A street sweeper needs a plate on its front that shows a fleet number of six characters, 30 mm high. It lies on an upright apron curved to a radius of 1,200 mm, and shares two M6 screws with it, 55 mm to each side of the centre line; their button heads are 10.5 mm across. Taking the screw line as datum, the apron ends 38 mm below it and a soft bumper begins 27 mm above. The place is splashed by brushes and washed with a hose, and 200 plates are needed a year.

The plate has to lie flat on a curve, stay legible and survive washing. I cut it from 2 mm aluminium by laser, roll it to the apron's radius of 1,200 mm and powder coat it white. A flat plate 176 mm wide would stand 3.2 mm off the apron at its ends, and the screws would bend it.

It is 176 mm long and 50 mm high, and reaches 2 mm below the apron. The holes lie 10 mm below the top edge, which leaves about 35 mm under the screw heads for the 30 mm characters. The top edge stays 17 mm below the bumper. Holes of 6.6 mm let the M6 screws pass with some play. At 200 a year a press tool for so simple an outline would not pay.

The four corners are rounded to 5 mm, and the edges are deburred before coating: a sharp corner can cut the hand that washes it, and powder holds poorly there. The coated plate is still blank, so the number goes onto the white coat in black cast vinyl film, as on other vehicles; at 24 mm a character it takes 144 mm of the plate's 176 mm.

CAD program (CadQuery, mm):

```python
"""Number plate, drawn in its place on the machine: z = 0 is the ground, the screw line lies at z = 283, and the front faces -y."""

from math import cos, degrees, radians, sin, sqrt

import cadquery as cq

NOSE = 12
NOSE_R = 1200
SKIN = 2
PLATE_W, PLATE_Z, PLATE_SCREWS = 176, (243, 293), [(-55, 283), (55, 283)]
PLATE_R = 5  # spares the hand that washes it


def polar(r, angle, about=(0, 0)):
    return about[0] + r * cos(radians(angle)), about[1] + r * sin(radians(angle))


def sag(run, radius):
    return radius - sqrt(radius**2 - run**2)


def on_nose(x, z):
    """A frame on the nose: z points out, x up."""
    out = (x / NOSE_R, -sqrt(1 - (x / NOSE_R) ** 2), 0)
    return cq.Plane(origin=(x, NOSE + sag(x, NOSE_R), z), xDir=(0, 0, 1), normal=out)


turn = degrees(PLATE_W / NOSE_R)
centre = (0, NOSE + NOSE_R)
start, end = -90 - turn / 2, -90 + turn / 2

plate = (
    cq.Workplane("XY", origin=(0, 0, PLATE_Z[0]))
    .moveTo(*polar(NOSE_R, start, centre))
    .threePointArc(polar(NOSE_R, -90, centre), polar(NOSE_R, end, centre))
    .lineTo(*polar(NOSE_R + SKIN, end, centre))
    .threePointArc(polar(NOSE_R + SKIN, -90, centre), polar(NOSE_R + SKIN, start, centre))
    .close()
    .extrude(PLATE_Z[1] - PLATE_Z[0])
    # the shortest edges run through the sheet at its corners
    .edges()
    .filter(lambda e: e.Length() < 2 * SKIN)
    .fillet(PLATE_R)
)

for at in PLATE_SCREWS:
    plate = plate.cut(cq.Workplane(on_nose(*at)).circle(6.6 / 2).extrude(8, both=True))

result = plate  # the number is vinyl film, laid on the coat
```
